At the open tail of a battery toy car, one piece ties the two side plates together and holds the electrical socket of the motor's leads. A child pushes a plug into that socket from above and may tug on the leads.

Datum: midway between the plates, at the centre height of their slots.
- Plates: inner faces at ±10 mm, 2.5 mm thick; slots 4.8 mm high, 2.7 mm wide along the car.
- Socket: 11 mm tall, underside 3 mm above the datum; 7.4 mm across between the bottoms of its side grooves, which are 2.45 mm wide and open at both ends.
- Two leads, 1.4 mm thick and 2 mm apart, leave the socket's underside and turn forward.
- A 2 mm axle turns 4 mm behind and 4 mm below the datum.
- No tools to fit the socket; 20,000 a year.

The socket's grooves ask for a flat panel about 2.5 mm thick, so laser-cut plywood of that thickness serves as both panel and spacer. But plywood sold as 2.5 mm can run to 2.7 mm. The plates' slots take that; the 2.45 mm grooves don't, as such a panel is 0.25 mm too thick for them to slide on by hand. So this piece is cut only from sheet that gauges 2.5 mm or less, which the grooves pinch by 0.05 mm at most.

A notch open at the top lets the socket slide in by hand. It is 7.2 mm wide against the socket's 7.4, so it grips, and light tugs on the leads end in the wood instead of at the motor. Its floor is 3 mm above the datum. From there a 5.4 mm slot runs down another 6.5 mm for the leads, leaving a 0.9 mm ledge on each side as the seat.

The panel rises to 9 mm, so it holds the socket over 6 of its 11 mm. Below the slot 2.7 mm of wood joins the two legs. Chamfers of 0.8 mm at the mouth guide the socket in. The end tenons are 5 mm high, 0.2 mm over their slots, and stop 0.3 mm inside the plates' outer faces.

The part in CadQuery (millimetres):

```python
"""Tail member. Its open notch grips the socket, which takes the pull of the leads off the motor's tags.

Drawn lying flat: x across the car and y up, both from the brief's datum; z forward from the panel's rear face.
TAIL_MEMBER_Z (the datum), TAIL_MEMBER_TOP, SOCKET_Z and LEAD_SLOT_Z are heights above the floor the car stands on.
"""

import cadquery as cq

PLY = 2.5  # cut only from sheet that gauges 2.5 or less: the socket's grooves are 2.45 wide
TENON_H, TENON_PRESS, TENON_LEAD = 2.2, 0.2, 0.4  # a tenon stays below the face and grips with its cut edges
BOX_W = 19
LAND_H = 0.5
INNER_Y = BOX_W / 2 + LAND_H
NOSE_H = 12.4
CROSS_TENON = 5
TAIL_MEMBER_Z = 15
TAIL_MEMBER_TOP = 24
SOCKET_W = 7.4
SOCKET_Z = 18
LEAD_SLOT_W, LEAD_SLOT_Z = 5.4, 11.5  # in the tail member, under the socket's seat


def cross_member(top):
    """A cross member about the middle of its tenons, up to that height."""
    tenons = (
        cq.Workplane("XY")
        .rect(2 * (INNER_Y + TENON_H), CROSS_TENON)
        .extrude(PLY)
        .edges("|Z")
        .chamfer(TENON_LEAD)
    )
    return (
        cq.Workplane("XY")
        .moveTo(0, (top - NOSE_H / 2) / 2)
        .rect(2 * INNER_Y, top + NOSE_H / 2)
        .extrude(PLY)
        .union(tenons)
    )


member = cross_member(TAIL_MEMBER_TOP - TAIL_MEMBER_Z)
for width, bottom in ((SOCKET_W - TENON_PRESS, SOCKET_Z), (LEAD_SLOT_W, LEAD_SLOT_Z)):
    slot = (
        cq.Workplane("XY")
        .moveTo(0, bottom - TAIL_MEMBER_Z + TAIL_MEMBER_TOP / 2)
        .rect(width, TAIL_MEMBER_TOP)
        .extrude(PLY)
    )
    member = member.cut(slot)

result = member.edges("|Z and >Y").chamfer(2 * TENON_LEAD)
```
